- Piston rod for a hydraulic cylinder of 70 mm bore and 392 mm stroke.
- Datum: the inner face of the end cap, with the cylinder shut. The rod must stop against that face.
- Base port: from 26 to 38 mm. The piston mustn't cover it.
- On the rod: a lock nut M27 × 2, 27 mm high; a piston 38 mm long; a sleeve 20 mm long. Both have 28 mm bores.
- Gland: from 480 to 553 mm, with seals for a 40 mm f7 rod. It goes on from the piston end.
- Rod eye: flat face at 564 mm, with a 12 mm locating hole 6 mm deep. Pin to pin, the open cylinder is 1,048 mm.
- Push 81 kN, pull 54 kN at worst.
- Five a year.

Starting from the cap, the rod has a 22 mm tail, 21 mm long, that meets the cap as the stop. It holds the piston's face at 50 mm, 12 mm clear of the base port. Then come the M27 × 2 thread, a 27.95 mm land for piston and sleeve, and a shoulder at 108 mm that takes the push.

It is turned from C45 bright bar, which hardens for the seals and can still be welded with care. As a strut over 1,048 mm, 40 mm buckles at about 230 kN. The weakest section in pull is the 24 mm thread relief: 54,000 / 452 = 120 MPa.

Behind the shoulder a 4 mm ramp lets the gland's seals slide on uncut. The running surface is ground to 39.92 mm, and hard chrome brings it to size. At the eye a 9 mm bevel makes room for the weld, and an 11.9 mm pilot centres it. Induction hardening stops clear of that weld, and chroming follows it.

The part in CadQuery (millimetres):

```python
"""Stick cylinder rod."""

import cadquery as cq

EYE_NECK = 36
CAP_THICK, CAP_SPIGOT = 16, 4
ROD_PILOT = (12, 5)
ROD_BEVEL = 9
ROD_UNDER = 0.08  # ground off the rod; its chrome brings it to f7
PISTON_LONG = 38
CUSHION_LONG = 20
SEAL_RAMP = 4
STICK = dict(rod=40, closed=656, neck=EYE_NECK, tail=21)
PISTON_SEAT = dict(land=28, thread=27, relief=(24, 4), nut=(41, 27))

tip = STICK["neck"] + CAP_THICK + CAP_SPIGOT  # the rod's tail stops on the cap
piston_at = tip + STICK["tail"] + PISTON_SEAT["nut"][1] + 2
rod_long = STICK["closed"] - EYE_NECK + ROD_PILOT[1] - tip

# The piston bears on the cushion sleeve, and the sleeve on the shoulder.
rod, thread, land, pilot = STICK["rod"] - ROD_UNDER, PISTON_SEAT["thread"], PISTON_SEAT["land"] - 0.05, ROD_PILOT[0] - 0.1
nut, shoulder, neck = STICK["tail"], piston_at + PISTON_LONG + CUSHION_LONG - tip, rod_long - ROD_PILOT[1]
seat = piston_at - tip + 1
relief, relief_wide = PISTON_SEAT["relief"]

# diameter, z
section = [
    (0, 0), (thread - 7, 0), (thread - 5, 1), (thread - 5, nut),
    (thread - 3, nut), (thread, nut + 1.5),
    (thread, seat - relief_wide), (relief, seat - relief_wide), (relief, seat), (thread, seat),
    (land, seat + 1), (land, shoulder),
    (rod - 2, shoulder), (rod, shoulder + SEAL_RAMP),
    (rod, neck - ROD_BEVEL), (rod - 2 * ROD_BEVEL, neck),
    (pilot, neck), (pilot, rod_long - 1), (pilot - 2, rod_long), (0, rod_long),
]

result = (
    cq.Workplane("XZ")
    .polyline([(d / 2, z) for d, z in section])
    .close()
    .revolve(360, (0, 0, 0), (0, 1, 0))
)
```
